- Lies on top of a router's saddle. It takes the thrust of the vertical ball screw, carries two balance cylinders, and holds the saddle's own travel drive behind it.
- Datum: screw axis, at the shelf's top; y points back.
- Saddle top: y 4 to 78, 270 wide, with a 96 wide channel open to y 36. It takes M10 screws at x ±66 and ±105, y 36, and 6 mm pins at x ±85, y 62.
- Ball nut: 50 body, six M8 on a 65 circle, up to 7800 N either way.
- Cylinders at x ±160, y 6: 45 body, four M6 at ±22.5, 633 N down each. Each goes in from above, with an air elbow 8 wide that reaches forward to y -31.5.
- Drive: pinion axis at y 315. Its unit passes down through the shelf, needs 65 radius with its 6 mm mesh movement, and is held by M10 at x ±77, y 131 and 159, with 12 mm pins at x 0.
- Ram: slides up and down in front, its back at y -36. Its rails, 23 wide at x ±97, stand out to y -14, its screw heads at x ±132 to y -30, and a switch flag, 19 wide at x -58, to y -15.
- Small parts: the ram's stop buffers, above and below, M8 at x 55, y -15; its switch bracket, M5 at x -92 and -50, y 0; an oil tube down at x 0, y 85; the drive's M12 switch down at x 78, y 371.
- Side edges: stands of a junction box, M8 at y 64 and 96; the drive's guard, M5 at y 175 and 400.
- 60 a year.

Everything here hangs on one flat face, so the part is a plate: S235, laser cut from 19.05 stock and ground to 18.5. Grinding keeps the nut square to its screw and the pinion parallel to its rack.

The nut pulls up in front of the bolts. Pivoting on the saddle's back edge, 7800 x 78 / 42 = 14.5 kN goes into four M10 screws, 3.6 kN each. The plate bends with 7800 x 36 N·mm at the bolt line, where 226 mm of width remains over the saddle: about 22 MPa.

The outline follows the loads. It is 304 wide and runs back to y 440 under the drive. Short wings reach x ±192, just enough metal outside the cylinders' outer screws. A 134 hole lets the pinion unit drop through and slide into mesh.

The pin holes are reamed through shelf and saddle once the two are aligned and bolted. Threads in the side edges hold a guard and the stands of a junction box.

The part in FreeCAD (millimetres):

```python
"""Shelf."""

import math
import FreeCAD as App
import Part
from FreeCAD import Vector

PIN_D = 6
DOWEL_D = 12
DRIVE_BOLT_X = 77
DRIVE_BOLTS = [(s * DRIVE_BOLT_X, y) for s in (-1, 1) for y in (156, 184)]
GUIDE_PINS = [(0, 156), (0, 184)]
SWITCH_AT = (-78, -56)
SHELF_W, SHELF_T, SHELF_BACK, X_PINION_Y = 304, 18.5, 440, 315
X_SWITCH_AT = (-SWITCH_AT[0], X_PINION_Y - SWITCH_AT[1])
X_GUIDE_PINS = [(x, X_PINION_Y - y, 0) for x, y in GUIDE_PINS]
SHELF_BOLTS = [(x, 36) for x in (-105, -66, 66, 105)]
SHELF_PINS = [(-85, 62), (85, 62)]
STAND_BOLTS = (64, 96)
X_GUARD_SCREWS = (175, 400)
NUT_BOLTS = [(32.5 * math.cos(math.radians(a)), 32.5 * math.sin(math.radians(a))) for a in (0, 45, 135, 180, 225, 315)]
SHELF_OIL_AT = (0, 85)
Z_BUFFER_AT = (55, -15)
Z_SWITCH_SCREWS = [(-92, 0), (-50, 0)]
CYLINDER_X = 160
CYLINDER_Y = 6
CYLINDER_BOLT = 22.5
THREADS = {3: (0.5, 2.5, 3.4, 6.5), 4: (0.7, 3.3, 4.5, 8), 5: (0.8, 4.2, 5.5, 10), 6: (1, 5, 6.6, 11), 8: (1.25, 6.8, 9, 15), 10: (1.5, 8.5, 11, 18), 16: (2, 14, 17.5, 26)}
DOWN = (0, 0, -1)
SIDES = (1, -1)


def prism(corners, z0, z1):
    """A prism through corners (x, y), or (x, y, radius) where they are rounded."""
    points = [Vector(c[0], c[1], z0) for c in corners]
    solid = Part.Face(Part.makePolygon(points + points[:1])).extrude(Vector(0, 0, z1 - z0))
    for radius in sorted({c[2] for c in corners if len(c) == 3}):
        middles = [Vector(c[0], c[1], (z0 + z1) / 2) for c in corners if len(c) == 3 and c[2] == radius]
        edges = [e for e in solid.Edges if any(e.CenterOfMass.distanceToPoint(m) < 0.01 for m in middles)]
        solid = solid.makeFillet(radius, edges)
    return solid


def slab(x0, x1, y0, y1, z0, z1):
    return Part.makeBox(x1 - x0, y1 - y0, z1 - z0, Vector(x0, y0, z0))


def drill(d, points, way, depth):
    return [Part.makeCylinder(d / 2, depth, Vector(*p), Vector(*way)) for p in points]


def clear(m, points, way, depth):
    return drill(THREADS[m][2], points, way, depth)


def tap(m, points, way, depth, blind=False):
    holes = drill(m, points, way, depth)
    if blind:
        holes += drill(THREADS[m][1], points, way, depth + 3 * THREADS[m][0])
    return holes


def four(a, b=None):
    return [(i * a, j * (b or a)) for i in (-1, 1) for j in (-1, 1)]


def at_z(z, pairs):
    return [(x, y, z) for x, y in pairs]


edge = [(126, -10), (126, -24), (192, -24, 4), (192, 44, 4), (SHELF_W / 2, 44), (SHELF_W / 2, SHELF_BACK, 4)]
shelf = prism([(-45, -10), (-45, -32), (78, -32), (78, -10), *edge, *((-c[0], *c[1:]) for c in reversed(edge))], -SHELF_T, 0)

cuts = drill(50.5, [(0, 0, 0)], DOWN, SHELF_T)
cuts += drill(134, [(0, X_PINION_Y, 0)], DOWN, SHELF_T)
cuts += drill(7, at_z(0, [SHELF_OIL_AT]), DOWN, SHELF_T)
for x in (CYLINDER_X, -CYLINDER_X):
    cuts += drill(46, [(x, CYLINDER_Y, 0)], DOWN, SHELF_T)
    cuts.append(slab(x - 8, x + 8, -24, CYLINDER_Y, -SHELF_T, 0))  # passes the cylinder's elbow
cuts += drill(20, [(*X_SWITCH_AT, 0)], DOWN, SHELF_T)
cuts += clear(10, at_z(0, SHELF_BOLTS), DOWN, SHELF_T)
cuts += drill(PIN_D, at_z(0, SHELF_PINS), DOWN, SHELF_T)
cuts += drill(DOWEL_D, X_GUIDE_PINS, DOWN, SHELF_T)
cuts += tap(10, [(x, X_PINION_Y - y, 0) for x, y in DRIVE_BOLTS], DOWN, SHELF_T)
cuts += tap(8, at_z(0, NUT_BOLTS + [Z_BUFFER_AT]), DOWN, SHELF_T)
cuts += tap(6, at_z(0, [(s * CYLINDER_X + x, CYLINDER_Y + y) for s in SIDES for x, y in four(CYLINDER_BOLT)]), DOWN, SHELF_T)
cuts += tap(5, at_z(0, Z_SWITCH_SCREWS), DOWN, SHELF_T)
for s in SIDES:
    cuts += tap(8, [(s * SHELF_W / 2, y, -SHELF_T / 2) for y in STAND_BOLTS], (-s, 0, 0), 15, blind=True)
    cuts += tap(5, [(s * SHELF_W / 2, y, -SHELF_T / 2) for y in X_GUARD_SCREWS], (-s, 0, 0), 10, blind=True)

for c in cuts:
    shelf = shelf.cut(c)

result = shelf.removeSplitter()
Part.show(result)
```
